When a racing quadcopter flies into a gate, this piece, beside the camera pod, must meet the gate before the upper front edge of the side frame does, and take a knock of 200 N from the front without bending. It lies on the frame's inner face, where two tapped M3 holes sit at (-29.8, 36) and (-17.5, 51), given as mm aft and mm up from the craft's datum; the frame's front edge runs through (-18.5, 57.5), (-36, 38.5) and (-31, 21), then forward again to (-42, 6). The pod's flat side is 6.8 mm from that face and its screw heads 4.3 mm, and 1,200 pieces are needed a year.

A flat bar in the plane of the blow is stiffest for its mass, so I rout it from 3 mm 7075-T6 sheet. That leaves 1.3 mm to the pod's screw heads; a 4 mm bar would leave only 0.3 mm for a pod that moves.

The outer edge runs 3.5 to 5.5 mm ahead of the frame's sloping upper edge, so the bar is hit first. Its lower limb tucks behind the frame at about 19 mm height, where the frame itself comes forward. A 200 N knock there bends the limb at 28 mm height with 200 x 9 = 1,800 N mm. The limb is about 6.6 mm wide square to its run, which gives some 80 MPa, far below yield.

Two 3.2 mm holes take the M3 screws. A slot 2.2 mm wide follows the upper edge.

The part in build123d (millimetres):

```python
"""Roll bar."""

from build123d import *

M3_CLEAR = 3.2
PLATE_R = 1.1  # corners that the 2 mm router bit follows
ROLL_BAR_T = 3
ROLL_BAR_OUTLINE = [(-19.5, 61.5), (-42.5, 39.5), (-29.5, 12), (-26.5, 13), (-30, 28), (-26.5, 35), (-27.5, 39.5), (-19.5, 48), (-15.5, 48), (-12.5, 53), (-0.5, 52), (-0.5, 56)]
ROLL_BAR_SLOT, SLOT_W = ((-35.5, 40.5), (-22, 53.5)), 2.2
ROLL_BAR_SCREWS = [(-29.8, 36), (-17.5, 51)]


def outline(points, radius=0):
    """A closed polygon with all corners rounded."""
    with BuildSketch(mode=Mode.PRIVATE) as shape:
        Polygon(*points, align=None)
        if radius:
            fillet(shape.vertices(), radius)
    return shape.sketch


def slot(ends, width):
    with BuildSketch(mode=Mode.PRIVATE) as shape:
        SlotArc(Edge.make_line(*ends), width)
    return shape.sketch


with BuildPart() as bar:
    with BuildSketch():
        add(outline(ROLL_BAR_OUTLINE, PLATE_R))
        add(slot(ROLL_BAR_SLOT, SLOT_W), mode=Mode.SUBTRACT)
        with Locations(*ROLL_BAR_SCREWS):
            Circle(M3_CLEAR / 2, mode=Mode.SUBTRACT)
    extrude(amount=ROLL_BAR_T)

result = bar.part
```
